This soft part of a suction cup seals on the workpiece and holds on to a metal connector, which mustn't touch the workpiece. Measured down from the upper face of its flange, the connector has a flange of 9.2 mm to 1.3 mm, a neck of 4.5 mm to 3.0 mm and a head of 6.5 mm to 4.5 mm, tapering at its end; a 9.2 mm washer, 1.0 mm thick, lies between flange and holder. A 2.5 mm hexagon key must reach the head from below, through the air passage.

It grips flat spots 12 mm across, placed within 0.5 mm, and domes of 20 mm radius, some of them 4 degrees out of level and oily, at up to -95 kPa and -10 to 70 °C, and must hold 9.8 N. The sealing edge may lie 9 mm below the flange's upper face at most, neighbours stand on 13 mm centres, and the joint must bear a 20 N pull and 14.5 N sideways. We need 100,000 a year.

Oil and the temperature range point to nitrile rubber, and the volume pays for a transfer mould.

With 0.5 mm of placing error, an 11 mm footprint is the limit, so the lip is 10.5 mm across and seals at 10 mm. A 20 mm dome rises 0.64 mm into that mouth; the hollow is 1.4 mm deep, so the lip can still draw down. The 8.2 mm waist lets the skirt tip.

The grip falls short: even at -95 kPa this lip lets go at 6.2 N, 3.6 N under the 9.8 N needed. Reaching that would take a seal of about 12.6 mm, too wide for the 11 mm footprint; even a seal over the full 11 mm, with no loss at all, would hold only 95 mm² x 0.095 MPa = 9.0 N. A second cup has no room on the same spot or dome. So no cup within this brief holds 9.8 N, and the lead engineer must choose a way round it before this one is made. Either the gripper takes each workpiece by two spots or domes, with a cup on each and the load midway between them. That leaves 4.9 N per cup; this lip holds about 5.2 N at -80 kPa, so the vacuum must be at least that deep. Or a ledge under the workpiece carries the 9.8 N; a workpiece with only one spot or dome needs that in any case.

Sideways the lip falls short too: -95 kPa presses it on with 7.5 N at most, and on oil it slips at a fraction of that, far under 14.5 N. A second cup doesn't cure this, so the gripper also needs stops beside the workpiece to take the side load. The second cup, the ledge and the stops belong to the gripper and leave the shape of this cup as it is; until they are there, one cup alone misses both needs.

The bores are 0.4 mm under neck and head. The locking step is 2.0 mm long on a 1.7 mm neck, so it stays squeezed by up to 15% and seals. A 0.8 mm chamfer leads the head in. Below the head, 2.0 mm of rubber keeps metal off the workpiece, with a 3.0 mm throat for a key that measures 2.9 mm across corners.

The ridge, 11.4 mm across, takes the mould's upper parting line, 7.2 mm above the lip. The collar tapers down from it so that the cup releases.

The part in build123d (millimetres):

```python
"""Cup; its origin is the middle of the lip's plane, 7.9 mm below the flange's upper face, and Z points up to the flange."""

from math import radians, tan
from build123d import *

FLANGE_D = 9.2  # backs the washer out to its rim
FLANGE_T = 1.3
NECK_D = 4.5
NECK_L = 1.7
HEAD_D = 6.5
HEAD_L = 1.5
EDGE_R = 0.3  # inside the cup
MOUTH_D = 10.0
LAND_D = 10.2
LIP_D = 10.5
LIP_T = 0.5
SKIRT_H = 1.5
SKIRT_R = 0.3
WAIST_D = 8.2
WAIST_R = 0.4
COLLAR_Z = 2.6
COLLAR_LOW_D = 10.4
COLLAR_TOP_D = 10.8
COLLAR_R = 0.6
RIDGE_D = 11.4
RIDGE_Z = 7.2
RIDGE_T = 0.1
RIDGE_ROOT_T = 0.3
SHOULDER_ANGLE = 50
SHOULDER_R = 0.9
TOP_D = 9.8  # leaves a land round the mouth in place of a feather edge
CUP_H = 8.4
SEAT_MOUTH_D = 9.4  # clears the washer and leads the flange in
FLANGE_Z = 7.9  # the flange's upper face
HOLLOW_DEPTH = 1.4
HOLLOW_ANGLE = 25
HOLLOW_R = 0.5
THROAT_D = 3.0  # lets the air and the key through
GRIP = 0.4  # the collar's bores are this much under neck and head
STEP_SQUEEZE = 0.3  # the collar's step is this much longer than the neck
ENTRY_CHAMFER = 0.8
NECK_END = FLANGE_T + NECK_L
SPIGOT_L = NECK_END + HEAD_L


def corners(sketch, *places):
    """The corners of a half section that lie at these (radius, height)."""
    return [sketch.vertices().sort_by_distance((r, z, 0))[0] for r, z in places]


def cup_outside():
    """Half section of the cup's skin: lip, skirt, waist, collar, parting ridge and shoulder."""
    shoulder_drop = (COLLAR_TOP_D - TOP_D) / 2 * tan(radians(SHOULDER_ANGLE))
    skirt_root = (WAIST_D / 2, SKIRT_H)
    waist_top = (WAIST_D / 2, COLLAR_Z)
    collar_foot = (COLLAR_LOW_D / 2, COLLAR_Z)
    shoulder = (COLLAR_TOP_D / 2, CUP_H - shoulder_drop)
    ridge = [(COLLAR_TOP_D / 2, RIDGE_Z - RIDGE_ROOT_T), (RIDGE_D / 2, RIDGE_Z - RIDGE_T),
             (RIDGE_D / 2, RIDGE_Z), (COLLAR_TOP_D / 2, RIDGE_Z)]
    with BuildSketch(Plane.XZ) as section:
        Polygon((0, 0), (LAND_D / 2, 0), (LIP_D / 2, LIP_T), skirt_root, waist_top, collar_foot,
                *ridge, shoulder, (TOP_D / 2, CUP_H), (0, CUP_H), align=None)
        fillet(corners(section, skirt_root), SKIRT_R)
        fillet(corners(section, waist_top), WAIST_R)
        fillet(corners(section, collar_foot), COLLAR_R)
        fillet(corners(section, shoulder), SHOULDER_R)
    return section.sketch


def cup_pocket():
    """Half section of the room for the connector: flange seat, locking step and head pocket."""
    seat, step, floor = FLANGE_Z - FLANGE_T, FLANGE_Z - NECK_END - STEP_SQUEEZE, FLANGE_Z - SPIGOT_L
    neck, head = (NECK_D - GRIP) / 2, (HEAD_D - GRIP) / 2
    with BuildSketch(Plane.XZ) as section:
        Polygon((0, floor), (head, floor), (head, step), (neck, step), (neck, seat),
                (FLANGE_D / 2, seat), (SEAT_MOUTH_D / 2, CUP_H), (0, CUP_H), align=None)
        chamfer(corners(section, (neck, seat)), ENTRY_CHAMFER)
        fillet(corners(section, (head, floor), (head, step), (neck, step), (FLANGE_D / 2, seat)), EDGE_R)
    return section.sketch


def cup_hollow():
    """Half section of the suction hollow and of the throat that leads up from it."""
    roof_edge = (MOUTH_D / 2 - HOLLOW_DEPTH / tan(radians(HOLLOW_ANGLE)), HOLLOW_DEPTH)
    floor = FLANGE_Z - SPIGOT_L
    with BuildSketch(Plane.XZ) as section:
        Polygon((0, 0), (MOUTH_D / 2, 0), roof_edge, (THROAT_D / 2, HOLLOW_DEPTH),
                (THROAT_D / 2, floor), (0, floor), align=None)
        fillet(corners(section, roof_edge), HOLLOW_R)
        fillet(corners(section, (THROAT_D / 2, HOLLOW_DEPTH)), EDGE_R)
    return section.sketch


outside, pocket, hollow = cup_outside(), cup_pocket(), cup_hollow()
with BuildPart() as cup:
    revolve(outside, Axis.Z)
    revolve(pocket, Axis.Z, mode=Mode.SUBTRACT)
    revolve(hollow, Axis.Z, mode=Mode.SUBTRACT)

result = cup.part
```
